The end doors of a robot's cabinet are shallow pans of 1.5 mm steel, 730 by 434 mm, pressed on a foam gasket. Unaided, the skin bows and the gasket leaks. Each door gets two identical stiffeners, lying level behind the skin, one 186 mm above the middle and one 194 below.

Datum: the skin's back, at the stiffener's hinge end, which lies 335 mm from the door's middle. An upright post joins both stiffeners 630 mm along. The gasket pushes with about 200 N on each, spread evenly, and may lose 1 mm of its 3.5 mm squeeze. The upper one also takes the door stay's M5 pivot screw, 93 mm along and 15.5 behind the skin.

The cabinet's opening is 694 by 398 mm, and its sheet ends 9 mm behind the skin's back. The hinge pins are 20 mm long, and a shut door must not lift off them. 160 pieces a year.

Only depth behind the skin makes a thin bar stiff, so this is a flat bar on edge: 25.4 by 3.2 mm S235, sawn 640 mm long and welded to the pan. The length carries it 10 mm past the post, for the weld.

Under 200 N spread along it, the bar bends 5 × 200 × 640³ / (384 × 210,000 × 4,336) = 0.75 mm, so the gasket keeps enough squeeze.

The depth does a second job. The bar reaches well behind the cabinet's sheet, and the upper one lies 11 mm below the opening's edge. Lift a shut door, and the bar meets that edge before the 20 mm pins let go.

A 5.1 mm hole takes the stay's pivot screw, with 7 mm of bar left behind it. Both bars of a door are drilled, so there is one part to stock.

The model, in CadQuery:

```python
"""Door rib, from its hinge end on the skin's back: x runs along it, y up the door, z out through the skin."""

import cadquery as cq

SKIN = 1.52
CAB_Y = 1120
DOOR_PROUD = 9
HINGE_X = -372
HINGE_Y = -CAB_Y - 7
DOOR_RIB = (25.4, 3.175)
DOOR_RIB_X = (-335, 295)
STAY_PINS = ((130, 15), (400, 42))

HINGE_IN = DOOR_PROUD + CAB_Y + HINGE_Y  # the hinge's axis lies so far behind a door's face
RIB_L = DOOR_RIB_X[1] - DOOR_RIB_X[0] + 10
RIB_PIN = (HINGE_X + STAY_PINS[0][0] - DOOR_RIB_X[0], SKIN - HINGE_IN - STAY_PINS[0][1])
long = RIB_L
pins = [RIB_PIN]

result = (
    cq.Workplane("XZ", origin=(0, DOOR_RIB[1] / 2, 0))
    .moveTo(long / 2, -DOOR_RIB[0] / 2)
    .rect(long, DOOR_RIB[0])
    .pushPoints(pins)
    .circle(5.1 / 2)
    .extrude(DOOR_RIB[1])
)
```
